Where an aluminium heat sink closes the window in a motor controller's plastic cover, a seal must keep out dust and water jets (IP65) while the metal runs at an estimated 66 °C. The cover has a groove for it, 5.5 mm wide and 1.35 mm deep, on a rounded rectangle of 126 x 178 mm with 8 mm corners, and the sink's flat face, 140 x 186 mm on the same centre, must come down fully onto the cover around it. Six M4 screws in 6.5 mm sleeves pull the sink down at (±32, ±81.5) and (±48, 0) from that centre; the yearly need is 10,000.

The screws sit up to 15 mm inside the seal's line and some 29 mm from its corners, so the seal has to yield easily or the 3 mm plastic seat would bow between them. Closed-cell EPDM foam does that.

A thickness of 2 mm in a groove 1.35 mm deep is squeezed by a third. The ring is 4 mm wide, which leaves 0.75 mm on each side for the foam to spread. Solid rubber of the same section would need 4 x 2 = 8 mm² where the groove offers 5.5 x 1.35 = 7.4 mm²; it would hold the sink off its seat.

The ring's outer edge stays 5 mm inside the sink's long sides and 2 mm inside its ends, so all of it is pressed. Its inner edge passes 5.5 mm from the nearest screw axes, clear of the sleeves, and it needs no holes. A steel-rule die cuts it from sheet in one piece.

The model, in FreeCAD:

```python
"""Sink gasket."""

import FreeCAD as App
import Part
from FreeCAD import Vector

SINK_SEAL, SINK_SEAL_R = (126, 178), 8  # the gasket's middle line
SINK_GASKET = 4
SINK_GASKET_T = 2


def rounded_plate(length, width, radius, thickness):
    plate = Part.makeBox(length, width, thickness, Vector(-length / 2, -width / 2, 0))
    corners = [e for e in plate.Edges if e.BoundBox.ZLength > thickness / 2]
    return plate.makeFillet(radius, corners)


def sink_band(width, thickness):
    outer = rounded_plate(SINK_SEAL[0] + width, SINK_SEAL[1] + width, SINK_SEAL_R + width / 2, thickness)
    inner = rounded_plate(SINK_SEAL[0] - width, SINK_SEAL[1] - width, SINK_SEAL_R - width / 2, thickness)
    return outer.cut(inner)


gasket = sink_band(SINK_GASKET, SINK_GASKET_T)

result = gasket
Part.show(result)
```
